- Takes 95 W from a processor's lid and hands it to two heat pipes in a passive heatsink.
- Datum: centre of the lid's top face, z up.
- Lid: 35 mm in x, 32 mm in y, with thermal grease between.
- Pipes: flattened to 7.8 x 3 mm, running in y over the whole block at x = ±6.5 mm, undersides at z = 3.9 mm; soldered.
- Base: an aluminium ledge at z = 3.8 mm rests on the block round the pipes and is soldered to it. The base's milled recess will be cut to suit the block.
- Clamp force through the block: up to 212 N.
- The lid face must be flat within 0.1 mm once the heatsink is soldered.
- Room: 45 x 45 mm.
- Quantity: 100,000 a year.

Heat enters over the whole lid but leaves mainly through two narrow strips, so the block must also conduct sideways. Copper does this about twice as well as the usual aluminium alloys, and it takes solder without plating. Straight through, the drop is only 95 x 0.0038 / (390 x 0.035 x 0.032) = 0.8 K.

The plan is 36 mm square, which covers the lid with 0.5 mm to spare at each end in x and 2 mm in y. A larger block would add copper where no heat enters. The ledge and the lid fix the finished thickness at 3.8 mm.

At this volume the block is blanked from strip. Its R4 corners suit the punch, and let a round cutter mill the matching recess. They leave only 0.03 mm of the lid's square corners bare. Soldering can bow or tilt the block, so the blank carries 0.2 mm of extra thickness, and the lid face is skimmed flat afterwards.

The part in OpenSCAD (millimetres):

```openscad
// Contact block.

$fn = 96;

BLOCK = 36;
BLOCK_T = 3.8;
BLOCK_R = 4;

linear_extrude(height = BLOCK_T)
    offset(r = BLOCK_R)
        square(BLOCK - 2 * BLOCK_R, center = true);
```
